A rail inspection cart needs a splash-proof body for a small control box, bolted to its plywood deck. The box holds an input/output board, a converter, a backup supply and terminals, which together give off less than 10 W.

- Four M6 screws on a 240 × 230 mm rectangle go up through deck, case and a mounting plate of 266 × 256 × 5 mm.
- The lid's underside is 117.7 mm above the deck. Its foam seal runs round the rim and is squeezed to 2.7 mm.
- Eight cables of 5 to 8 mm arrive through M16 glands, four from the front of the cart and four from the rear.
- A battery lead plugs into an M16 panel socket on one of the other two sides.
- A water tank and its hoses stand on the same deck.
- Three are built a year.

With water close by, the fewest openings win. Lid and walls have about 0.2 m² of surface. At 6 W/m²K, 10 W warms the box by some 8 K, so it needs no fan and no vents.

The body is a tray folded from 2 mm 5052-H32 sheet, 280 × 270 mm and 115 mm high. That puts the rim on the squeezed seal and leaves 3 mm between the mounting plate and the bends. Two opposite walls overlap the ends of the other two, and sealant closes the four corner seams.

Front and rear walls have the same row of four 16.2 mm holes, 50 mm apart and 60 mm up. The cables then enter above the mounting plate, and each gland nut has room for a spanner. The battery socket's hole is on its own in a side wall, 70 mm up and toward one end, away from the glands.

The part in build123d (millimetres):

```python
"""Cart case."""

from build123d import *

SHEET_T = 2
CART_BOX = (280, 270, 115)
CART_BOX_PILLAR = (120, 115)
GLAND_Z = 70
CART_GLANDS, CART_GLAND_Z, CART_SOCKET_X = (-75, -25, 25, 75), 60, 85
CLEAR = {3: 3.4, 4: 4.5, 5: 5.5, 6: 6.6, 8: 9, 10: 11}
UP = (0, 0, 1)
AHEAD = (1, 0, 0)
LEFT = (0, 1, 0)
ADD, CUT = Mode.ADD, Mode.SUBTRACT
BOTH = (-1, 1)


def span(size, middle=0):
    return middle - size / 2, middle + size / 2


def corners(x, y):
    return [(i * x, j * y) for i in BOTH for j in BOTH]


def block(x, y, z, mode=ADD):
    with Locations((sum(x) / 2, sum(y) / 2, sum(z) / 2)):
        Box(abs(x[1] - x[0]), abs(y[1] - y[0]), abs(z[1] - z[0]), mode=mode)


def rod(d, at, way, length, mode=ADD):
    add(Solid.make_cylinder(d / 2, length, Plane(at, z_dir=way)), mode=mode)


def hole(d, at, way, depth):
    rod(d, at, way, depth, CUT)


def outline(points, radius=0, plane=Plane.XY):
    """A face through corners (u, v) or (u, v, radius)."""
    face = Face(Wire.make_polygon([p[:2] for p in points]))
    for p in points:
        r = p[2] if len(p) > 2 else radius
        if r:
            face = face.fillet_2d(r, [face.vertices().sort_by_distance((p[0], p[1], 0))[0]])
    return plane.location * (face if face.normal_at().Z > 0 else -face)


def rectangle(u, v, radius=0, plane=Plane.XY):
    return outline([(u[0], v[0]), (u[1], v[0]), (u[1], v[1]), (u[0], v[1])], radius, plane)


def fold(at, way, width, t, wall):
    """A wall folded up from a sheet on z = 0, inside radius t. at: the foot of its outer face; wall: its outline (along, z)."""
    way = Vector(way)
    along = Vector(UP).cross(way)
    axis = Axis(Vector(at) - way * 2 * t + Vector(0, 0, 2 * t), -along)
    revolve(rectangle(span(width), (0, t), 0, Plane(Vector(at) - way * 2 * t, along, way)), axis, 90)
    extrude(outline(wall, 0, Plane(at, along, way)), t, -way)


def upright(width, t, height, radius=0):
    return [(-width / 2, 2 * t), (width / 2, 2 * t), (width / 2, height, radius), (-width / 2, height, radius)]


def folded_tray(length, width, t, long_h, end_h):
    """A floor with four walls; the long walls close the corners."""
    block(span(length - 4 * t), span(width - 4 * t), (0, t))
    for i in BOTH:
        fold((0, i * width / 2, 0), (0, i, 0), length - 4 * t, t, upright(length, t, long_h))
        fold((i * length / 2, 0, 0), (i, 0, 0), width - 4 * t, t, upright(width - 2 * t - 1, t, end_h))


def case_floor(size, pillar):
    folded_tray(*size[:2], SHEET_T, size[2], size[2])  # a bead of sealant closes its four corner seams
    for x, y in corners(*pillar):
        hole(CLEAR[6], (x, y, 0), UP, SHEET_T)


length, width, _ = CART_BOX
with BuildPart() as case:
    case_floor(CART_BOX, CART_BOX_PILLAR)
    for y in CART_GLANDS:
        hole(16.2, (-length / 2, y, CART_GLAND_Z), AHEAD, length)
    hole(16.2, (CART_SOCKET_X, -width / 2, GLAND_Z), LEFT, SHEET_T)

result = case.part
```
